- Closes the battery hatch in the deck of an outdoor robot against rain and dust (IP54). It comes off whenever the battery is changed.
- Opening: 158 x 354 mm, corner radius 12; datum at its middle.
- Around it runs a flat plastic land 13 mm wide and 2.7 mm thick. Under the land is a metal frame with ten M3 threads: at ±85 across the short way, each with ±50 and ±150 along; and at 0 across, ±183 along.
- Inside the opening's edge a ring of 4 mm soft foam stands on the frame, and must be pressed down level with the land.
- A decorative lid passes 3.3 mm above the land. Nothing may touch it.
- No load but the foam and a hand.
- Yearly need: 100.

The cover has to press a soft ring evenly, within 3.3 mm of height including its screw heads.

A flat plate of 5052-H32, 2.5 mm thick, does that. It measures 182 x 378 mm with 24 mm corners, so it laps the opening by 12 mm and keeps 1 mm of play inside the land. It seats on the land itself, which sets the foam's squeeze from 4 to 2.7 mm however hard the screws are turned.

The heads must be flush, so the ten holes are countersunk to 6.8 mm. That cone is 1.7 mm deep and leaves 0.8 mm of straight hole; a 2 mm sheet would leave only 0.3. The plate's top ends 0.8 mm below the lid.

Screws 100 mm apart on the long sides keep the thin plate down on its foam. The outline is cut by laser, and the countersinks are made in a jig. It stays bare, since 5052 stands weather and the lid hides it.

The model, in build123d:

```python
"""Hatch cover. The opening's middle lies at x = -33, y = 0, with x across its short way; z = 0 is the face that seats on the land."""

from build123d import *

SIDES = (-1, 1)  # the two sides of a middle line, along x or y
CLEAR = {3: 3.4, 4: 4.5, 5: 5.5, 6: 6.6, 8: 9}  # ISO 273 medium clearance holes
FLAT_HEAD = 6.8
HATCH = (158, 354, 12, (-33, 0))  # length, width, corner and middle of the opening under the lid; the battery comes out through it
COVER_LAP = 12
HATCH_T = 2.5
HATCH_SCREWS = [(HATCH[3][0] + i * (HATCH[0] + COVER_LAP) / 2, y) for i in SIDES for y in (-150, -50, 50, 150)] + [(HATCH[3][0], s * (HATCH[1] + COVER_LAP) / 2) for s in SIDES]
ADD = Mode.ADD
CUT = Mode.SUBTRACT
Z = Vector(0, 0, 1)


def on(at, way=Z, across=None):
    """A place at a point, with its z along way."""
    return Plane(origin=at, z_dir=way, x_dir=across).location


def rods(spots, way, d, length, mode=ADD):
    with Locations(*[on(at, way) for at in spots]):
        Cylinder(d / 2, length, align=(Align.CENTER, Align.CENTER, Align.MIN), mode=mode)


def holes(spots, way, d, depth):
    rods(spots, way, d, depth, CUT)


def countersinks(spots, way, d, head):
    with Locations(*[on(at, way) for at in spots]):
        Cone(head / 2, d / 2, (head - d) / 2, align=(Align.CENTER, Align.CENTER, Align.MIN), mode=CUT)


def pad(length, width, r, at=(0, 0)):
    with BuildSketch() as sketch:
        with Locations(at):
            RectangleRounded(length, width, r)
    return sketch.sketch


def round_opening(opening, grow=0):
    """The outline of an opening of the shell, grown all round."""
    length, width, r, at = opening
    return pad(length + 2 * grow, width + 2 * grow, r + grow, at)


def raise_from(plane, sketch, amount, mode=ADD, both=False):
    extrude(plane * sketch, amount=amount, dir=plane.z_dir, both=both, mode=mode)


with BuildPart() as cover:  # it seals the hatch; the deck lid only hides it
    raise_from(Plane.XY, round_opening(HATCH, COVER_LAP), HATCH_T)
    spots = [(x, y, HATCH_T) for x, y in HATCH_SCREWS]
    holes(spots, -Z, CLEAR[3], HATCH_T)
    countersinks(spots, -Z, CLEAR[3], FLAT_HEAD)

result = cover.part
```
